Three feed screws in a machining centre are each held stretched between two bearing housings, and this part holds the tail end; 360 are needed a year. Measured from the bearings' thread-side face on the screw's axis, the machined pad lies 80 mm below, is 200 mm wide and runs from 2 mm on the thread side to 72 mm outward; the bearing pair is 62 mm outside and 32 mm wide, a turning spacer of 53 mm diameter follows from 35 to 47 mm, a cap with a 62 mm spigot and a 94 mm flange presses the outer rings from the thread side, and the slide passes 62 mm above the axis. The drive's peak thrust is 3 × 14.3 × 2π × 0.9 / 0.012 = 20 kN either way, the stretch adds an estimated 4.4 kN toward the thread, and the housing must keep its exact place on the pad.

At 360 pieces a year one pattern pays, so the housing is sand cast in GJL-300 with 1.5° of draft, and only sole, ends, bearing seat and holes are machined.

The bearings go in from the thread's side against a 10 mm thick shoulder. Its 54 mm bore leaves a 4 mm step for the outer rings and 0.5 mm round the 53 mm spacer, which makes a gap seal without rubbing. Four M6 threads on a 78 mm circle take the cap.

The worst pull is 24.4 kN toward the thread, 80 mm above the pad: 2.0 kN m. The foot therefore runs 30 mm out behind the upright part. Its rear pair of M12 screws stands 58 mm from the front edge and would hold the moment alone with about 17 kN each. The foot is 27 mm thick, spot-faced to 25 mm under the four heads.

Two 8 mm dowels fix the place on the pad, since any shift would change the screw's stretch. The top is 50 mm above the axis, 12 mm under the slide.

CAD program (build123d, mm):

```python
"""Tail housing."""

import math
from functools import cache
from typing import NamedTuple
from build123d import *

ADD = Mode.ADD
CUT = Mode.SUBTRACT
RIGHT = (1, 0, 0)
REAR = (0, 1, 0)
UP = (0, 0, 1)
DOWN = (0, 0, -1)
WAY = {"X": RIGHT, "Y": REAR, "Z": UP}


def across(axis, at):
    """The sketch plane across an axis. Its coordinates are (y, z), (x, z) or (x, y)."""
    return {"X": Plane.YZ.offset(at), "Y": Plane.XZ.offset(-at), "Z": Plane.XY.offset(at)}[axis]


def facing(way, point):
    """A place whose z points along a way."""
    return Plane(point, x_dir=REAR if way[0] else RIGHT, z_dir=way).location


def polar(radius, degrees):
    return radius * math.cos(math.radians(degrees)), radius * math.sin(math.radians(degrees))


def on_circle(diameter, count, start=0):
    return [polar(diameter / 2, start + 360 * k / count) for k in range(count)]


def symmetric(half):
    """A whole outline from its right half."""
    return half + [(-p[0], *p[1:]) for p in reversed(half)]


def outline(plane, corners):
    """A sketch through corners (u, v), or (u, v, radius) where they are rounded."""
    with BuildSketch(plane) as shape:
        Polygon(*[p[:2] for p in corners], align=None)
        for radius in sorted({p[2] for p in corners if len(p) > 2}):
            spots = [p for p in corners if p[2:] == (radius,)]
            fillet([v for v in shape.vertices() if any(math.dist((v.X, v.Y), p[:2]) < 1e-4 for p in spots)], radius)
    return shape.sketch


def prism(axis, start, end, corners, mode=ADD):
    extrude(outline(across(axis, start), corners), end - start, dir=WAY[axis], mode=mode)


def wide(width, middle=0):
    return middle - width / 2, middle + width / 2


def rod(axis, start, end, diameter, spots=((0, 0),), mode=ADD):
    with BuildSketch(across(axis, start)) as circles:
        with Locations(*spots):
            Circle(diameter / 2)
    extrude(circles.sketch, end - start, dir=WAY[axis], mode=mode)


def bore(axis, start, end, diameter, spots=((0, 0),)):
    rod(axis, start, end, diameter, spots, CUT)


def hexagon(start, end, flats, mode=ADD):
    prism("Z", start, end, on_circle(flats / math.cos(math.pi / 6), 6), mode)


def turned(corners, mode=ADD):
    """A section of (radius, z) revolved about z."""
    revolve(outline(Plane.XZ, corners), Axis.Z, mode=mode)


def lead_ins(piece, size, *rims, axis="Z"):
    """Chamfers the round edges that are named by (diameter, place along the axis)."""
    circles = piece.edges().filter_by(GeomType.CIRCLE)
    chamfer([edge for edge in circles if any(math.dist((2 * edge.radius, edge.arc_center.dot(Vector(WAY[axis]))), rim) < 1e-3 for rim in rims)], size)


CAP, BUTTON, HEX = "ISO4762", "ISO7380", "ISO4017"
SCREW_NAMES = {CAP: "Cap screw", BUTTON: "Button screw", HEX: "Hexagon screw"}
HEADS = {CAP: {3: (5.5, 3, 2.5), 4: (7, 4, 3), 5: (8.5, 5, 4), 6: (10, 6, 5), 8: (13, 8, 6), 10: (16, 10, 8), 12: (18, 12, 10), 16: (24, 16, 14), 20: (30, 20, 17)},
         BUTTON: {4: (7.6, 2.2, 2.5), 5: (9.5, 2.75, 3), 6: (10.5, 3.3, 4), 8: (14, 4.4, 5)}, HEX: {6: (11, 4, 10), 8: (14.4, 5.3, 13)}}  # across, high, key
CLEARANCE = {3: 3.4, 4: 4.5, 5: 5.5, 6: 6.6, 8: 9, 10: 11, 12: 13.5, 16: 17.5, 20: 22}  # ISO 273, medium
G_EIGHTH = 9.73
G_QUARTER = 13.16
G_HALF = 20.96
G_THREE_QUARTERS = 26.44
PITCH = {3: 0.5, 4: 0.7, 5: 0.8, 6: 1, 8: 1.25, 10: 1.5, 12: 1.75, 16: 2, 20: 2.5, G_EIGHTH: 0.907, G_QUARTER: 1.337, G_HALF: 1.814, G_THREE_QUARTERS: 1.814}  # ISO 261, coarse; ISO 228
SPOT_FACE = 2  # a cast face is sunk this far under a screw's head
COUNTERBORE = {4: 8, 5: 10, 6: 11, 8: 15, 10: 20, 12: 20, 16: 26, 20: 33}


class Screws(NamedTuple):
    """Like screws of one joint. A place is the middle of the face under the head; grip is what the shank passes freely."""
    standard: str
    d: int
    length: int
    grip: float
    places: list

    def piece(self):
        return f"{SCREW_NAMES[self.standard]} M{self.d}x{self.length}"

    def at(self, *frames):
        return self._replace(places=[frame * place for frame in frames for place in self.places])

    def within(self, frame):
        return self.at(frame.inverse())

    def ways(self):
        return [tuple(round(c, 6) + 0.0 for c in place.z_axis.direction) for place in self.places]

    def both_sides(self):
        twins = [facing((-w[0], w[1], w[2]), (-p.position.X, p.position.Y, p.position.Z)) for p, w in zip(self.places, self.ways())]
        return self._replace(places=self.places + twins)

    def also(self, way, points):
        return self._replace(places=self.places + [facing(way, p) for p in points])

    def copies(self):
        return [place * make_screw(self.standard, self.d, self.length) for place in self.places]


def caps(d, length, grip, way, points):
    return Screws(CAP, d, length, grip, []).also(way, points)


def clear(*sets, sink=0):
    """Clearance holes, counterbored where the heads are sunk."""
    for screws in sets:
        with Locations(*screws.places):
            Cylinder(CLEARANCE[screws.d] / 2, screws.grip, align=(Align.CENTER, Align.CENTER, Align.MAX), mode=CUT)
            if sink:
                Cylinder(COUNTERBORE[screws.d] / 2, sink, align=(Align.CENTER, Align.CENTER, Align.MIN), mode=CUT)


def drilled(places, d, depth):
    """Holes that run down from their places."""
    with Locations(*places):
        Cylinder(d / 2, depth, align=(Align.CENTER, Align.CENTER, Align.MAX), mode=CUT)


def tap_drill(d, pitch):
    return round(d - pitch, 1) if d - pitch <= 13 else round(4 * (d - pitch)) / 4


def threaded(places, d, depth, pitch=None):
    """Tapped holes; the tap drill runs two pitches further."""
    pitch = pitch or PITCH[d]
    drilled(places, d, depth)
    drilled(places, tap_drill(d, pitch), depth + 2 * pitch)


def tap(*sets, depth=None):
    """The threads for screws. They run two pitches past the tips, unless their depth is given."""
    for screws in sets:
        threaded([place * Pos(0, 0, -screws.grip) for place in screws.places], screws.d, depth or screws.length - screws.grip + 2 * PITCH[screws.d])


@cache
def make_screw(standard, d, length):
    head, high, key = HEADS[standard][d]
    crown = [(head / 2, 0.9 * high), (0.45 * head, high)] if standard == CAP else [(head / 2, 0.15 * high), (0.42 * head, 0.65 * high, 0.4 * d), (0.6 * key, high)]
    with BuildPart() as screw:
        shank = [(0, -length), (d / 2 - 0.5, -length), (d / 2, 0.5 - length), (d / 2, 0)]
        if standard == HEX:
            turned([*shank, (0, 0)])
            hexagon(0, high, key)
        else:
            turned([*shank, (head / 2, 0), *crown, (0, high)])
            hexagon(0.45 * high, high, key, CUT)
    return screw.part


class Bearing(NamedTuple):
    bore: float
    outside: float
    width: float
    ball: float
    balls: int


B7206 = Bearing(30, 62, 16, 9.3, 12)
PAD_DROP = 80
SHOULDER = 10
SHOULDER_BORE = 54
CAP_HEIGHT = 10
CAP_SPIGOT = 2
PAIR = 2 * B7206.width
FOOT_WIDTH, FOOT_HEIGHT, FOOT_HOLES, TAIL_FOOT, FOOT_DOWEL = 200, 25, 168, 72, (8, 40)
HOUSING_TOP = 50
DRAFT = math.tan(math.radians(1.5))
AXIAL = Plane.YZ.location  # lays a turned piece along the screw
END_CAP_SCREWS = caps(6, 20, CAP_HEIGHT - CAP_SPIGOT, DOWN, [(*p, -CAP_HEIGHT) for p in on_circle(78, 4, 45)])
TAIL_SCREWS = caps(12, 45, FOOT_HEIGHT, UP, [(x, y, FOOT_HEIGHT - PAD_DROP) for x in (14, 56) for y in wide(FOOT_HOLES)])
BRACKET_DOWELS, TAIL_DOWELS = ([Pos(x, y, FOOT_HEIGHT + SPOT_FACE - PAD_DROP) for y in wide(FOOT_HOLES)] for x in (-60, 35))


def pedestal(half, top, crown, stock):
    """The drafted section of a bearing housing on its foot. stock: what the casting has under the sole."""
    foot = FOOT_HEIGHT + SPOT_FACE - PAD_DROP
    return symmetric([(FOOT_WIDTH / 2 + DRAFT * stock, -PAD_DROP - stock), (FOOT_WIDTH / 2 - DRAFT * (foot + PAD_DROP), foot, 3), (half, foot, 4), (half - DRAFT * (top - foot), top, crown)])


def bearing_seat(housing, way):
    """For a pair that goes in from the thread's side, against a shoulder."""
    bore("X", *sorted((-way * CAP_SPIGOT, way * PAIR)), B7206.outside)
    bore("X", *sorted((0, way * (PAIR + 2 * SHOULDER))), SHOULDER_BORE)
    lead_ins(housing, 0.5, (B7206.outside, -way * CAP_SPIGOT), axis="X")


def tail_housing_casting(stock=0):
    foot, back, end = FOOT_HEIGHT + SPOT_FACE - PAD_DROP, PAIR + SHOULDER, TAIL_FOOT + 2 * stock
    with BuildPart() as casting:
        prism("X", -CAP_SPIGOT - 2 * stock, end, pedestal(58, HOUSING_TOP, 40, stock))
        prism("Y", *wide(FOOT_WIDTH), [(back - DRAFT * HOUSING_TOP, HOUSING_TOP), (back - DRAFT * foot, foot, 8), (end, foot), (end, HOUSING_TOP)], CUT)
    return casting.part


@cache
def make_tail_housing():
    with BuildPart() as housing:
        add(tail_housing_casting())
        bearing_seat(housing, 1)
        clear(TAIL_SCREWS, sink=SPOT_FACE)
        drilled(TAIL_DOWELS, *FOOT_DOWEL)
        tap(END_CAP_SCREWS.at(AXIAL))
    return housing.part


result = make_tail_housing()
```
